When a robot's dispensing tip is taken out of its arm, its steel collet (body 5.94 mm, head 8 mm) needs a place to hang upright at the side of a fluid tower. The holder has its place behind an end valve, 29 mm across, whose two M2.5 screws pass at (−8, 8) and (8, −8) from its axis; the tower's edge is 57 mm from that axis, tubes pull with about 1 N, and the same part must serve at the left end of one tower and the right end of the other. Salt solution drips on it, and 50 a year are needed.

The part has a flat foot, an arm and an upright socket, all small and lightly loaded. Printing it in PA12 needs no tool for 50 a year, and nylon stands the salt.

The foot is a 2 mm disc of 28 mm diameter, a little smaller than the valve, with two 3.2 mm holes. Their pattern repeats after half a turn, so the same part points left or right.

A strip 16 mm wide leads to the socket, 48 mm from the valve's axis; the socket ends at 55 mm, inside the tower's edge. Downward load bends the strip on its 16 mm side, where 1 N gives about 0.01 mm. Pulled forward it gives by under 1 mm, which does no harm.

The socket's bore is 6.6 mm and 16 mm long: the collet drops in freely, hangs by its head and stays upright. A 5 mm radius blends the socket into the thin strip.

CAD program (CadQuery, mm):

```python
"""Tip park."""

import cadquery as cq

HOLDER_BORE = 6
VALVE_D = 29
VALVE_SCREW = 8
PARK_REACH, PARK_T, PARK_W, PARK_BOSS, PARK_BLEND = 48, 2, 16, 14, 5
VALVE_SCREWS = [(-VALVE_SCREW, VALVE_SCREW), (VALVE_SCREW, -VALVE_SCREW)]

strip = cq.Workplane("XY").box(PARK_REACH, PARK_W, PARK_T, centered=(True, True, False))
park = (
    cq.Workplane("XY")
    .circle(VALVE_D / 2 - 0.5)
    .extrude(PARK_T)
    .union(strip.translate((-PARK_REACH / 2, 0, 0)))
    .faces(">Z")
    .workplane(origin=(0, 0, PARK_T))
    .pushPoints(VALVE_SCREWS)
    .hole(2 * 1.6)
)

boss = (
    cq.Workplane("XY", origin=(-PARK_REACH, 0, PARK_BOSS / 2))
    .box(PARK_BOSS, PARK_W, PARK_BOSS)
    .faces("<Y")
    .workplane()
    .hole(HOLDER_BORE + 2 * 0.3)
    .edges("|Y")
    .edges("<X or >Z")
    .fillet(5)
)

park = (
    park.union(boss)
    .edges(cq.selectors.NearestToPointSelector((PARK_BOSS / 2 - PARK_REACH, 0, PARK_T)))
    .fillet(PARK_BLEND)  # the blend into the strip
)

result = park
```
